This is a styling piece: a scoop-shaped hollow in the rounded grey side cover of a pool robot, in blue. With x toward the nose, y to the left and z up from the floor under the robot's middle, the cover's window runs from x -74.5 to -139, y 112.5 to 151.5 and z 86.5 to 130. The cover is 2.4 mm thick, and the window's edges converge inward toward the point (-88, 118, 80). Behind it there is free room down to z 80 and in to y 110.5, but the corner between that floor and that wall is rounded with a radius of 14 mm. No water or leaves may pass through. It carries no load but knocks, and lies in sun and chlorine.

A second colour means a second moulding. It is ASA, which keeps its colour in the sun and can be welded into a cover of the same plastic.

The edge follows the window's converging sides, so the scoop seats itself like a countersunk head and can't be pushed through. Its face repeats the cover's curve but stands 0.4 mm proud, so a small mismatch looks like an intended edge and not like a sunken patch.

The hollow is a closed funnel with a mouth of about 33 x 25 mm, and it narrows to a small blind end about 25 mm in. The steady narrowing lets the core draw out along the funnel's axis. The skin is 1.7 mm thick and so is the funnel's blind end, but the funnel's wall grows to about 2.3 mm at the mouth. There it cools more slowly than the skin and can leave a sink mark round the rim. Before the mould is cut, the funnel's back must come in by about 0.6 mm at the mouth, so that the wall is 1.7 mm throughout.

CAD program (FreeCAD, mm):

```python
"""Left rear scoop."""

import math
import FreeCAD as App
import Part
from FreeCAD import Vector

SIDE_POD = [(76, -185, 185, 164.5, 2.42), (90, -178, 178, 162.3, 2.42), (102, -168, 168, 157, 2.42), (113, -157, 152, 149.5, 2.42), (123, -142, 128, 139.5, 2.42),
            (131, -124, 97, 128, 2.42), (136, -104, 66, 117.5, 2.42), (140, -80, 30, 105, 2.42)]
SCOOP_AT, SCOOP_WAY = (105, 132, 102), (0.86, 0.44, 0.26)
SCOOP_OUTLINE = {1: [(73.5, 117, 124.5), (83, 113.5, 123.5), (105, 113.5, 116.5), (125.5, 113.5, 105.5), (138, 114.5, 94.5), (138, 119, 87.5), (127, 129.5, 85.5),
                     (104, 144, 85.5), (80.5, 153.5, 86), (69.5, 155.5, 89), (65.5, 153.5, 96.5), (66.5, 143, 110), (68, 127, 121.5)],
                 -1: [(-78, 114, 130), (-96.5, 112.5, 124.5), (-116.5, 112.5, 114), (-132.5, 113, 101), (-139, 114.5, 92.5), (-138.5, 119.5, 87.5), (-129.5, 128, 86.5),
                      (-108.5, 141.5, 87), (-91, 149.5, 87), (-83, 151.5, 89), (-79.5, 149.5, 96), (-79, 141.5, 108.5), (-76.5, 130, 121), (-74.5, 119.5, 128.5)]}
SEAT_APEX, SEAT_WAY = (88, 118, 80), (0.5, 0.55, 0.67)  # a scoop's seat narrows toward this point
SCOOP_MOUTH = {1: [(2, 18), (11, 14.5), (19, 3.5), (24, -8), (21, -14.5), (3, -13.5), (-13, -10), (-17.5, -2), (-14.5, 8), (-7, 15.5)],
               -1: [(9, 10), (17, 8), (22, -1), (24.5, -10), (21, -15), (9, -13.5), (-3, -10.5), (-9, -4), (-5.5, 3), (1, 7.5)]}
SCOOP_END = {1: (-8, 3, -30), -1: (1, -2, -24.5)}
SCOOP_SLANT = (0.5, -0.56)


def closed_spline(points):
    """A closed, smooth curve with evenly spaced parameters."""
    curve = Part.BSplineCurve()
    curve.interpolate(Points=points, PeriodicFlag=True, Parameters=[float(k) for k in range(len(points) + 1)])
    return curve


def ring(z, rear, front, half, full):
    """A closed, smooth oval at height z."""
    points = []
    for k in range(32):
        c, s = -math.cos(k * math.pi / 16), -math.sin(k * math.pi / 16)
        r = (abs(c) ** full + abs(s) ** full) ** (-1 / full)
        points.append(Vector((front + rear) / 2 + (front - rear) / 2 * r * c, half * r * s, z))
    return Part.Wire([closed_spline(points).toShape()])


def rate(rows, k, column):
    """How fast a column changes with the first one, at row k."""
    a, b = rows[max(k - 1, 0)], rows[min(k + 1, len(rows) - 1)]
    return (b[column] - a[column]) / (b[0] - a[0])


def lofted(rows, wall=0.0, lead=2):
    """The solid through these rings, or the room that a wall leaves in it. lead: the column whose slope moves the rings up or down."""
    rings = []
    for k, row in enumerate(rows):
        lean = rate(rows, k, lead)
        dz = wall * lean / math.hypot(1, lean)
        if k in (0, len(rows) - 1) and abs(lean) >= 1:
            dz = math.copysign(1, lean) * wall
        sizes = [row[i] + rate(rows, k, i) * dz + way * wall * math.hypot(1, rate(rows, k, i)) for i, way in ((1, 1), (2, -1), (3, -1))]
        rings.append(ring(row[0] + dz, *sizes, row[4]))
    return Part.makeLoft(rings, True, False, False, 8)


def pod_dome(wall=0.0):
    return lofted(SIDE_POD, wall, lead=3)


def scoop_plane(end):
    way = Vector(end * SCOOP_WAY[0], *SCOOP_WAY[1:])
    x_dir = Vector(0, 0, 1).cross(way)
    return App.Placement(Vector(end * SCOOP_AT[0], *SCOOP_AT[1:]), App.Rotation(x_dir, way.cross(x_dir), way, "ZXY"))


def widened(points, by):
    """A clockwise outline, moved out by so much."""
    normals = [Vector(a[1] - b[1], b[0] - a[0], 0).normalize() for a, b in zip(points[-1:] + points, points[1:] + points[:1])]
    return [(u + by * n.x, v + by * n.y) for (u, v), n in zip(points, normals)]


def scoop_loop(end, points):
    plane = scoop_plane(end)
    return closed_spline([plane.multVec(Vector(-end * u, v, w)) for u, v, w in points])


def scoop_seat(end):
    """The countersunk window in which a scoop lies."""
    apex, way = Vector(end * SEAT_APEX[0], *SEAT_APEX[1:]), Vector(end * SEAT_WAY[0], *SEAT_WAY[1:])
    curve = Part.BSplineCurve()
    curve.interpolate(Points=[Vector(*p) for p in SCOOP_OUTLINE[end]], PeriodicFlag=True)
    outline = curve.toShape()
    rays = [outline.valueAt(outline.getParameterByLength(outline.Length * k / 48)) - apex for k in range(48)]
    loops = [closed_spline([apex + ray * (far / ray.dot(way)) for ray in rays]) for far in (12, 48)]
    return Part.makeLoft([Part.Wire([loop.toShape()]) for loop in loops], True, True, False, 8)


def funnel(end, wall=0.0):
    """The hollow of a scoop, or its back."""
    u0, v0, w0 = SCOOP_END[end]
    mouth = widened(SCOOP_MOUTH[end], wall)
    wide = [(u0 + (u - u0) * 1.2, v0 + (v - v0) * 1.2) for u, v in mouth]
    small = [(u, v, w0 - wall) for u, v in widened([(u0 + (u - u0) * k, v0 + (v - v0) * k) for u, v in SCOOP_MOUTH[end] for k in [0.15 + 3 / math.hypot(u - u0, v - v0)]], wall * 0.8)]
    wide = [(u, v, 3.5 - 0.4 * wall + (SCOOP_SLANT[0] * u + SCOOP_SLANT[1] * v) * (1 - 0.05 * wall)) for u, v in wide]
    loops = [scoop_loop(end, points) for points in (small, wide)]
    side = loops[0].makeRuledSurface(loops[1]).toShape()
    skin = Part.makeCompound([side] + [Part.Face(Part.Wire([loop.toShape()])) for loop in loops])
    skin.sewShape()
    return Part.Solid(skin.Shells[0])


SCOOP_PROUD, SCOOP_WALL = 0.4, 1.7


def scoop(end):
    part = pod_dome(-SCOOP_PROUD).common(scoop_seat(end))
    part = part.cut(pod_dome(SCOOP_WALL - SCOOP_PROUD))
    part = part.fuse(funnel(end, SCOOP_WALL).common(pod_dome(0.8))).removeSplitter()
    return part.cut(funnel(end))


result = scoop(-1)
Part.show(result)
```
